A heavy jaw swings on a 114.9 mm pin between two welded bosses. Its side play has to be set when the tool is assembled, because the welded parts vary.

- Boss faces: nominally 268.2 mm apart, 172 mm across.
- Jaw hub: 256 mm long.
- A bronze thrust disc, 116 mm bore, 148 mm outside and 5 mm thick, lies at each end of the hub.
- The part goes between disc and boss, one at each end.
- Side play wanted: 0.2 mm in all.
- Water, grit and grease reach it.
- 300 a year at the nominal thickness.

The stack gives the thickness: 268.2 − 256 − 2 × 5 − 0.2 = 2.0 mm, so 1 mm at each end. A tool whose bosses come out wider or closer gets a different sheet, and the shape stays the same.

I give the ring the disc's own 116 mm bore and 148 mm outside. The bronze is then backed over its whole face, and the bore clears the pin by 0.55 mm all round.

It is laser cut from stainless sheet (304). Rust on a plain steel shim would eat into the 0.2 mm of play. A flat ring needs no further work but deburring at both edges: a burr would take up some of the play and score the bronze.

The model, in CadQuery:

```python
"""Pivot shim. Its thickness is chosen to leave the jaw 0.2 of side play."""

import cadquery as cq

DISC = (116, 148, 5)
SHIM_T = 1


def ring(bore, outside, height):
    return cq.Workplane("XY").circle(outside / 2).circle(bore / 2).extrude(height)


result = ring(*DISC[:2], SHIM_T)
```
